Four of these stand round a hen's egg and hold it by spring force alone, so 16,000 are needed a year. Each swings on a 4 mm pin, 21.5 mm from the egg's axis, in a slot 20.6 mm wide whose floor lies 5 mm below the pin, with screw heads on that floor from 12 mm inward of the pin; it must stop by itself about 1° inward and 4° outward of upright. The egg is 44 mm across at its widest place, 56 mm above the pin, reaches 32 mm from there down to its tip and 25 mm up to its blunt end, and is pushed in tip first with about 7 N, while two rubber bands, 2 mm wide, lie round the outside 10 and 16 mm above the pin and press each one on the egg with 1.7 N.

The shape is complex and small and the number high, so I mould it in PA6-GF30, which stays stiff in a thin blade.

The blade is 3.5 mm thick and 65 mm long above the pin. Its inner face lies 20.5 mm from the egg's axis, and a hollow in the egg's own shape sinks 1.5 mm into it. This spreads the pressure on the shell and leaves 2 mm of plastic. Over the last 4.5 mm the tip flares by 22° to lead the egg in. The lip between flare and hollow has to open only about 0.7° to let it pass.

Below the pin, a heel and a toe, which reaches 10.5 mm inward of the pin, meet the floor and set both stops. Ridges on the back keep the bands in place.

The mould parts on the blade's inner face, and a core pin forms the 4.25 mm eye.

The model, in CadQuery:

```python
"""Finger."""

from math import radians, tan
import cadquery as cq

DRAFT = 1
CAGE_FLOOR = 4
PIVOT_R = 21.5
PIVOT_Z = 9
PIVOT_EYE = 4.25
FINGER_W, FINGER_T, FINGER_IN, FINGER_L, FINGER_HUB = 20, 3.5, 1, 65, 8
HEEL_GAP, HEEL_DRAFT, TOE_L, TOE_T, TOE_DRAFT = 0.1, 2, 10.5, 3, 0.5  # heel and toe stop the finger on the slot's floor
FINGER_HEEL = PIVOT_Z - CAGE_FLOOR - HEEL_GAP
FLARE_L, FLARE_ANGLE = 4.5, 22  # the lead-in inside the tip
ELASTIC_Z = (10, 16)
ELASTIC_W = 2
EGG_D, EGG_BLUNT, EGG_TIP, EGG_Z = 44, 25, 32, 56  # its widest place, from the pivot; it is taken tip first


def make_egg():
    return (
        cq.Workplane("YZ")
        .moveTo(0, -EGG_TIP)
        .ellipseArc(EGG_D / 2, EGG_TIP, 270, 360)
        .ellipseArc(EGG_D / 2, EGG_BLUNT, 0, 90)
        .close()
        .revolve(360, (0, 0), (0, 1))
    )


def finger_blank():
    """About its pivot, with x outward. The mould parts on the blade's inner face."""
    parting = cq.Plane.named("YZ", origin=(-FINGER_IN, 0, 0))
    blade_l = FINGER_L - FINGER_HUB / 2 + 1
    blade = (
        cq.Sketch()
        .push([(0, FINGER_L - blade_l / 2)])
        .rect(FINGER_W - 0.4, blade_l)
        .reset()
        .vertices(">Y")
        .fillet(8)
    )
    finger = cq.Workplane(parting).placeSketch(blade).extrude(FINGER_T, taper=2 * DRAFT)

    for depth in (FINGER_HUB / 2 + FINGER_IN, FINGER_IN - FINGER_HUB / 2):
        hub = (
            cq.Workplane(parting)
            .moveTo(0, (FINGER_HUB / 2 - FINGER_HEEL) / 2)
            .rect(FINGER_W, FINGER_HEEL + FINGER_HUB / 2)
            .extrude(depth, taper=HEEL_DRAFT)
        )
        finger = finger.union(hub)

    toe = (
        cq.Workplane(parting)
        .moveTo(0, TOE_T / 2 - FINGER_HEEL)
        .rect(FINGER_W - 4, TOE_T)
        .extrude(FINGER_IN - TOE_L, taper=TOE_DRAFT)
    )
    ridges = (  # they keep the elastic bands in place
        cq.Workplane(parting)
        .workplane(offset=FINGER_T)
        .pushPoints([(0, z + side * (ELASTIC_W / 2 + 0.75)) for z in ELASTIC_Z for side in (-1, 1)])
        .rect(FINGER_W - 2, 1.2)
        .extrude(1, taper=5)
    )
    return finger.union(toe).union(ridges)


def finger_moulding():
    """With the hollow that cups the egg, and the flare that leads it in"""
    flare = (
        cq.Workplane("XZ")
        .polyline([
            (-FINGER_IN, FINGER_L - FLARE_L),
            (FLARE_L * tan(radians(FLARE_ANGLE)) - FINGER_IN, FINGER_L),
            (-FINGER_IN, FINGER_L),
        ])
        .close()
        .extrude(FINGER_W, both=True)
    )
    return finger_blank().cut(make_egg().translate((-PIVOT_R, 0, EGG_Z))).cut(flare)


pivot = cq.Workplane("XZ").circle(PIVOT_EYE / 2).extrude(FINGER_W / 2 + 1, both=True)
finger = finger_moulding().cut(pivot)

result = finger
```
